Dry disinfectant mist leaves a robot's head through nine outlets in its ABS dome. Design the outlet piece.

- The dome is 3 mm thick, and each outlet has a drilled hole of 14.1 mm in a flat pad.
- The piece goes in from outside, stays for good, and must hide the hole's edge.
- The nine together are fed by a pipe of 32 mm bore. Each should pass at least 65 mm², so that the outlets don't choke the flow much.
- No load but wiping with a cloth.
- Hydrogen peroxide mist, condensate running back inside.
- Yearly need: 1,800.

With 1,800 a year and a shape this small, moulding pays where turning each one would not. ABS matches the dome, so the same adhesive bonds both.

The piece is a short tube with a flange. The tube is 14 mm across at the flange, for the 14.1 mm hole, and 7 mm long, so it passes the 3 mm wall with room for adhesive. Its end is tapered to find the hole. The flange is 18 mm across and 1.5 mm thick and covers the drilled edge by about 2 mm all round.

The bore narrows from 10 mm inside to 9.7 mm at the mouth, which is its draft. At the mouth it passes 74 mm². Nine make 665 mm², against 804 mm² in the feed pipe. The mould parts under the flange, and the gate sits on the flange's rim, so the face stays clean.

CAD program (build123d, mm):

```python
"""Mist nozzle."""

import math
from build123d import *

NOZZLE_D = 14
NOZZLE_BORE = 10
NOZZLE_RIM = (9, 1.5)


def outline(corners, plane=Plane.XY):
    """A closed sketch through corners, rounded where they have a radius."""
    points, stops = [Vector(*corner[:2]) for corner in corners], []
    for k, (corner, point) in enumerate(zip(corners, points)):
        back, ahead = (points[k - 1] - point).normalized(), (points[(k + 1) % len(points)] - point).normalized()
        reach = corner[2] / math.tan(math.radians(back.get_angle(ahead)) / 2) if corner[2:] else 0
        stops.append((point + back * reach, point + ahead * reach, -back))
    with BuildSketch(plane) as sketch:
        with BuildLine():
            for (_, last, _), (start, end, way) in zip(stops[-1:] + stops, stops):
                Line(last, start)
                if (end - start).length:
                    TangentArc(start, end, tangent=way)
        make_face()
    return sketch.sketch


def lathe(corners, mode=Mode.ADD):
    """Revolves a closed section (radius, z) about Z."""
    revolve(outline(corners, Plane.XZ), Axis.Z, mode=mode)


r, bore = NOZZLE_D / 2, NOZZLE_BORE / 2
with BuildPart() as nozzle:
    lathe([(bore, -7), (r - 0.6, -7), (r - 0.1, -6.5), (r, 0), (NOZZLE_RIM[0], 0), NOZZLE_RIM, (bore - 0.15, NOZZLE_RIM[1])])

result = nozzle.part
```
